The rotary handle of a switch box needs a bearing on the front wall, and something fixed for its padlock hasp to lock into. Datum: handle axis on the wall's outer face, x right, y up, z outward, in mm.

- Wall: 1.5 mm steel with a 19.5 mm hole on the axis and 4.3 mm holes at 22, 14 and −22, −14, reached from inside.
- Handle: an 18 mm spigot, tapering 0.5° inward, turns through 90°. The hub above it is 62 mm across with its back at z 17.3.
- Hasp at OFF: a nose 4 mm thick swings in on an arc. It crosses z 17 first at x −27 and ends between x −22 and −15, reaching down to z 10. At any other handle position it must find no opening.
- Load: 4.5 N m on the handle while padlocked.
- Indoors, dry. 3,000 a year; at most one slide in the mould.

Bearing, lock plate and cover can be one hollow moulding in glass-filled polyamide, with no slide.

- **Journal:** a tube 14 mm long guides the spigot. Its bore tapers from 18.5 to 18.2 mm, the same way as the spigot.
- **Face:** at 17 mm it lies 0.3 mm behind the hub. It is 2.5 mm thick, like the skirt.
- **Lock slot:** 14.3 × 5.6 mm. The length takes the nose's arc, and the width leaves 0.8 mm on either side. There is one slot, so the hasp enters only at OFF.
- **Padlock load:** the nose bears 18.5 mm from the axis, so it pushes with 4500 / 18.5 = 243 N. Over 7 × 2.5 mm that is 14 MPa.
- **Screws:** two bosses take 3.9 mm tapping screws from inside the case, where they can't be reached with the box shut. They stand 52 mm apart, so each holds 4500 / 52 = 87 N.

The skirt widens in a shallow curve to 70 mm at the wall.

CAD program (build123d, mm):

```python
"""Bezel."""

from build123d import *

CUT = Mode.SUBTRACT
SIDES = (-1, 1)
BEZEL_R = 35
BEZEL_H = 17
HUB_R = 31
SPIGOT = 18
JOURNAL_END = 3
BEZEL_SCREWS = [(s * 22, s * 14) for s in SIDES]
WALL = 2.5


def rect(x0, y0, x1, y1):
    return [(x0, y0), (x1, y0), (x1, y1), (x0, y1)]


def raised(sketch, z0, z1, draft=0, mode=Mode.ADD, on=Plane.XY, blend=0):
    """Extrudes a sketch from z0 to z1, narrowing by the draft, its far edges rounded by the blend."""
    solid = Solid.extrude_taper(sketch.face(), (0, 0, abs(z1 - z0)), draft) if draft else Solid.extrude(sketch.face(), (0, 0, abs(z1 - z0)))
    if blend:
        solid = solid.fillet(blend, solid.edges().group_by(Axis.Z)[-1])
    add(on.offset(z0) * (solid if z1 > z0 else solid.mirror(Plane.XY)), mode=mode)


def pad(points, z0, z1, r=0, **how):
    """A boss or pocket with this outline and corner radius."""
    with BuildSketch() as s:
        Polygon(*points)
        if r:
            fillet(s.vertices(), r)
    raised(s.sketch, z0, z1, **how)


def pegs(places, d, z0, z1, **how):
    """Round bosses or holes."""
    for place in places:
        with BuildSketch() as s, Locations(place):
            Circle(d / 2)
        raised(s.sketch, z0, z1, **how)


bore, roof, lip = SPIGOT / 2 + 0.1, BEZEL_H - WALL, (HUB_R + 0.3, BEZEL_H)
with BuildPart() as p:
    with BuildSketch(Plane.XZ):
        with BuildLine():
            RadiusArc(lip, (BEZEL_R, 0), 50)
            Polyline(lip, (bore + 0.15, BEZEL_H), (bore, JOURNAL_END), (bore + 2, JOURNAL_END), (bore + 2.3, roof), (HUB_R - 1.3, roof))  # journal
            RadiusArc((HUB_R - 1.3, roof), (BEZEL_R - WALL, 0), 50 - WALL)
            Line((BEZEL_R - WALL, 0), (BEZEL_R, 0))
        make_face()
    revolve(axis=Axis.Z)
    pegs(BEZEL_SCREWS, 8, roof, 0, draft=0.6)
    pegs(BEZEL_SCREWS, 3.3, 0, roof - 1, draft=0.5, mode=CUT)
    pad(rect(-28.7, -2.8, -14.4, 2.8), roof, BEZEL_H, mode=CUT)  # takes the hasp's nose at OFF

result = p.part
```
